At the root of a camera airplane's detachable right wing sits a visible end piece that gathers tubes, connector and lock. Please design it; 2,000 a year, out in the sun.

Datum: the joint face and the main tube's axis. The wing's foam begins 24.8 mm behind the face. The section there is a NACA four-digit one, 319 mm long, 11.5% thick with 3.5% camber at 40% of its length, and a trailing edge 3 mm thick. Its chord line lies 11 below the main tube's axis, its nose 90 ahead; your piece ends 173 behind. Carbon sleeves of 18 mm at the datum and 12 mm at 105 behind, 3 lower, pass through. A connector is centred 42 ahead and 5 lower. The back of its flange lies 4 mm deep and is held by two 2.9 x 9.5 tapping screws, 33.3 apart, with wires behind it. A steel lock pin, with a shank 5 mm thick and 15 long, is glued in at 140 behind and 6 lower, its shoulder 1.8 deep. It's pulled with 64 N.

Tubes, connector and lock pin have to line up with the other half of the joint, which foam can't promise, so this is an injection moulding. ASA keeps its colour in the sun and glues well.

I make it a cup with the wing's own outline, 24.8 mm deep. The 1.5 mm floor is glued to the foam, and the open side faces the joint, so the connector and lock pin are fitted from there. Walls are 1.5 mm with 0.6° of draft.

Bosses with bores of 18.1 and 12.1 mm hold the sleeves with a thin glue line. Two 6 mm posts carry the connector, with 2.2 mm pilot holes 10 mm deep. A 22 x 12 mm window in the floor passes the wires.

The lock pin has an 8 mm boss. Its 15 mm shank offers 236 mm² of glue, so 64 N is 0.3 MPa. Posts and boss are hollowed from the glued side, where solid plastic would cool slowly and sink.

CAD program (build123d, mm):

```python
"""Right wing rib.

x runs out along the wing from the airplane's middle, y toward the nose, z up from the wing's chord line.
The joint face lies at x = 116.2, and the main tube's axis at y = -100, z = 11.
"""

import math
from functools import cache
from build123d import *

TRAILING = 3  # thickness of every trailing edge
WING_THICK = 0.115
WING_CAMBER = 0.035
WING = [(100, -10, -329, 1), (300, -12, -324, 1), (545, -14, -305, 1), (890, -17, -277, 1), (930, -18, -276, 0.97),
        (948, -22, -276, 0.8), (957, -31, -272, 0.62), (964, -48, -205, 0.48), (967, -64, -150, 0.4)]
ROOT_X, BAND_X, BAND_END = 116, 141, -273  # the wing's joint, and the outer and rear edge of its grey band
GLUE = 0.1  # bond line
PLAY = 0.2  # between pieces that are taken apart
FOAM_DRAFT = 2
WALL, DRAFT = 1.5, 0.6  # injection mouldings
MAIN_Y = -100
MAIN_Z = 11
MAIN_SLEEVE = (18, 16.2)
REAR_Y = -205
REAR_Z = 8
REAR_SLEEVE = (12, 10.2)
PLATE = 1.5
DSUB_Y, DSUB_Z, DSUB_PITCH, DSUB_FLANGE, DSUB_GAP = -58, 6, 33.3, (39.1, 12.5, 1), 6  # D-sub shell A, 7W2; the front of its flange lies half of DSUB_GAP behind the joint face
DSUB_WINDOW = (22, 12)
POST_D, PILOT, PILOT_DEPTH = 6, 2.2, 10  # for 2.9 tapping screws
LOCK_Y = -240
LOCK_Z = 5
PIN_SHANK_D = 5
PIN_SHOULDER_X = 118
PIN_SHANK_L = 15


def tan(degrees):
    return math.tan(math.radians(degrees))


def about(middle, size):
    return middle - size / 2, middle + size / 2


def outline(points, r=0, grow=0):
    wire = Wire.make_polygon(points)
    wire = wire.offset_2d(grow, kind=Kind.INTERSECTION) if grow else wire
    return Face(wire).fillet_2d(r, wire.vertices()).outer_wire() if r else wire


def drafted(u, v, narrow, wide, plane=Plane.XY, r=0, angle=FOAM_DRAFT):
    """A pocket or rib that measures u by v at the height narrow, and opens toward the height wide."""
    ends = []
    for at, g in ((narrow, 0), (wide, abs(wide - narrow) * tan(angle))):
        u0, u1, v0, v1 = min(u) - g, max(u) + g, min(v) - g, max(v) + g
        ends.append(plane.offset(at) * outline([(u0, v0), (u1, v0), (u1, v1), (u0, v1)], r and r + g))
    return Solid.make_loft(ends, ruled=True)


def post(at, d, narrow, wide, plane=Plane.XY, angle=DRAFT):
    """A boss or cored hole of diameter d at the height narrow, with draft toward the height wide."""
    foot = Plane(plane.from_local_coords((*at, narrow)), z_dir=plane.z_dir * (wide - narrow))
    return Solid.make_cone(d / 2, d / 2 + abs(wide - narrow) * tan(angle), abs(wide - narrow), foot)


def between(rows, at):
    """The row at that place, on curves that pass through the given rows and never overshoot them."""
    rates = [[(v - u) / (b[0] - a[0]) for u, v in zip(a, b)] for a, b in zip(rows, rows[1:])]
    slopes = [rates[0], *([2 * p * q / (p + q) if p * q > 0 else 0 for p, q in zip(a, b)] for a, b in zip(rates, rates[1:])), rates[-1]]
    k = next((k for k in range(len(rates)) if (at - rows[k][0]) * (at - rows[k + 1][0]) <= 0), len(rates) - 1)
    h = rows[k + 1][0] - rows[k][0]
    t = (at - rows[k][0]) / h
    return tuple((1 + 2 * t) * (1 - t) ** 2 * a + t * (1 - t) ** 2 * h * p + t * t * (3 - 2 * t) * b + t * t * (t - 1) * h * q
                 for a, b, p, q in zip(rows[k], rows[k + 1], slopes[k], slopes[k + 1]))


def foil_point(row, thick, camber, root):
    """y and height of a NACA four-digit section with a blunt trailing edge. root is the square root of the share of the chord, negative on the lower skin."""
    _, lead, trail, share = row
    s = root * root
    half = 5 * thick * (0.2969 * abs(root) - 0.126 * s - 0.3516 * s ** 2 + 0.2843 * s ** 3 - 0.1036 * s ** 4)
    line = camber * (1 - ((s - 0.4) / (0.4 if s < 0.4 else 0.6)) ** 2)
    side = math.copysign(1, root)
    return Vector(lead + s * (trail - lead), share * (lead - trail) * (line + side * half) + side * s * TRAILING / 2)


def foil(row, thick, camber=0.0, upright=False, inset=0.0, end=None):
    """The airfoil of one row; upright for the fin. inset moves it inward, end cuts it short at that y."""
    last = math.sqrt((row[1] - (row[2] if end is None else end) - inset) / (row[1] - row[2]))
    points = []
    for k in range(-12, 13):
        before, here, after = (foil_point(row, thick, camber, -last * k / 12 + step) for step in (0.001, 0, -0.001))
        here += (after - before).normalized().rotate(Axis.Z, -90) * inset
        points.append((here.Y, here.X, row[0]) if upright else (row[0], here.X, here.Y))
    return Wire([Edge.make_spline(points, parameters=list(range(25))), Edge.make_line(points[-1], points[0])])


def root_loft(mouth, floor, inset, way=1, end=None):
    """The wing's root section less inset, carried from x = mouth to x = floor with outside (1) or inside (-1) draft."""
    _, *section = between(WING, ROOT_X)
    lean = abs(floor - mouth) * tan(DRAFT) * way
    return Solid.make_loft([foil((x, *section), WING_THICK, WING_CAMBER, inset=i, end=end) for x, i in ((mouth, inset), (floor, inset + lean))], ruled=True)


def root_rib(mouth, floor, end, room_end, bores):
    """A cup with the wing's section: its floor is glued to the foam, its mouth faces the joint."""
    way = math.copysign(1, mouth - floor)
    inner, flange = floor + way * PLATE, mouth - way * (DSUB_GAP / 2 + DSUB_FLANGE[2])
    with BuildPart() as rib:
        add(root_loft(mouth, floor, 0, end=end))
        add(root_loft(mouth + way, inner, WALL, end=room_end), mode=Mode.SUBTRACT)
        for at, d in zip(((MAIN_Y, MAIN_Z), (REAR_Y, REAR_Z)), bores):  # spar bosses
            add(post(at, d + 2 * WALL + 0.2, mouth - way, inner - way, Plane.YZ, angle=1))
            add(post(at, d, floor - way, mouth, Plane.YZ), mode=Mode.SUBTRACT)
        for y in about(DSUB_Y, DSUB_PITCH):  # connector posts
            add(post((y, DSUB_Z), POST_D, flange, inner - way, Plane.YZ))
            add(post((y, DSUB_Z), PILOT, flange - way * PILOT_DEPTH, mouth, Plane.YZ), mode=Mode.SUBTRACT)
        add(drafted(about(DSUB_Y, DSUB_WINDOW[0]), about(DSUB_Z, DSUB_WINDOW[1]), floor - way, inner + way, Plane.YZ, r=4, angle=DRAFT), mode=Mode.SUBTRACT)
    return rib.part


def wing_rib_corings(grow=0.0):
    """They hollow the posts and the boss from the glued face."""
    post_floor = ROOT_X + PLAY + DSUB_GAP / 2 + DSUB_FLANGE[2] + PILOT_DEPTH + WALL
    return [*[post((y, DSUB_Z), POST_D - 2 * WALL + grow, post_floor - grow, BAND_X + 1, Plane.YZ) for y in about(DSUB_Y, DSUB_PITCH)],
            post((LOCK_Y, LOCK_Z), PIN_SHANK_D + grow, PIN_SHOULDER_X + PIN_SHANK_L + 1 + WALL - grow, BAND_X + 1, Plane.YZ)]


@cache
def make_right_wing_rib():
    with BuildPart() as rib:
        add(root_rib(ROOT_X + PLAY, BAND_X, BAND_END, BAND_END, (MAIN_SLEEVE[0] + GLUE, REAR_SLEEVE[0] + GLUE)))
        add(post((LOCK_Y, LOCK_Z), PIN_SHANK_D + 2 * WALL, PIN_SHOULDER_X, BAND_X - 1, Plane.YZ))  # boss for the lock pin
        add(post((LOCK_Y, LOCK_Z), PIN_SHANK_D + GLUE / 2, PIN_SHOULDER_X + PIN_SHANK_L + 1, ROOT_X, Plane.YZ), mode=Mode.SUBTRACT)
        add(wing_rib_corings(), mode=Mode.SUBTRACT)
    return rib.part


result = make_right_wing_rib()
```
